A small servo drives a steering fin through one pair of spur gears. This is the driving gear; its partner will be cut to match, with a face 14 wide.

What is fixed: the axes are 51 mm apart and the fin must turn 2.4 times slower than the servo. The servo's shaft is Ø12 with a 4 mm key, 14 long, that stands 1.5 proud. Between its shoulder and a circlip there are 16 mm, and the partner's face is centred on that length.

Peak torque on this gear is 24 N m, in both directions, within less than one turn. It lies in oil. A vehicle has four fins, and forty gears are needed a year.

The distance and the ratio fix the pitch diameter at 30, so only the tooth size is open. Module 2 would mean 15 teeth, which a hob undercuts. Module 1 gives thin teeth. Module 1.5 gives 20 teeth, free of undercut, and suits standard hobs.

At 24 N m a tooth carries 1.6 kN, about 240 MPa at its root over the partner's 14 mm. The key presses with about 190 MPa. Stainless 316 would be marginal there, so I take 42CrMo4; the oil keeps rust off. The flanks are loaded hardest: against a steel partner they press with about 1100 MPa at the pitch point. Soft bar would pit under that, so the steel must be quenched and tempered to at least 300 HB before the teeth are cut. That bears such peaks, though not as a constant load.

The gear fills the 16 mm between shoulder and circlip and needs no spacer. That leaves 1 mm beyond the partner's face at each end, so the full width stays in mesh. Between the keyway, 1.8 deep, and the tooth roots there are 5 mm of steel. Teeth are cut 0.1 thin for backlash. It is turned, reamed, hobbed and broached.

The model, in CadQuery:

```python
"""Pinion. Its axis is Z, and heights count from the vehicle's axis: the shaft's shoulder is at z = 82, the circlip at z = 98."""

import math
import cadquery as cq

MODULE = 1.5
PINION_TEETH = 20
BACKLASH = 0.1
PINION_Z = (82, 98)
SERVO_SHAFT = 12
PINION_KEY = (4, 1.8)  # DIN 6885 on Ø12: width, depth in the hub


def sin(degrees):
    return math.sin(math.radians(degrees))


def cos(degrees):
    return math.cos(math.radians(degrees))


def keyed_bore(d, width, depth):
    key = cq.Workplane("XY").box(d / 2 + depth, width, 1000, centered=(False, True, True))
    return cq.Workplane("XY").circle(d / 2).extrude(500, both=True).union(key)


def gear_outline(plane, teeth):
    """Involute teeth of 20 degrees; one of them points along x."""
    pitch = MODULE * teeth / 2
    base, root, tip = pitch * cos(20), pitch - 1.25 * MODULE, pitch + MODULE
    involute = lambda r: math.degrees(math.sqrt(max(r / base, 1) ** 2 - 1) - math.acos(min(base / r, 1)))
    half = lambda r: math.degrees((math.pi * MODULE - 2 * BACKLASH) / 4 / pitch) + involute(pitch) - involute(r)
    radii = [root + (tip - root) * k / 5 for k in range(6)]
    point = lambda r, angle: (r * cos(angle), r * sin(angle))
    outline = plane.moveTo(*point(root, -half(root)))
    for middle in (k * 360 / teeth for k in range(teeth)):
        outline = (
            outline.spline([point(r, middle - half(r)) for r in radii[1:]], includeCurrent=True)
            .threePointArc(point(tip, middle), point(tip, middle + half(tip)))
            .spline([point(r, middle + half(r)) for r in radii[-2::-1]], includeCurrent=True)
            .threePointArc(point(root, middle + 180 / teeth), point(root, middle + 360 / teeth - half(root)))
        )
    return outline.close()


pinion = (
    gear_outline(cq.Workplane("XY", origin=(0, 0, PINION_Z[0])), PINION_TEETH)
    .extrude(PINION_Z[1] - PINION_Z[0])
    .cut(keyed_bore(SERVO_SHAFT, *PINION_KEY))
)

result = pinion
```
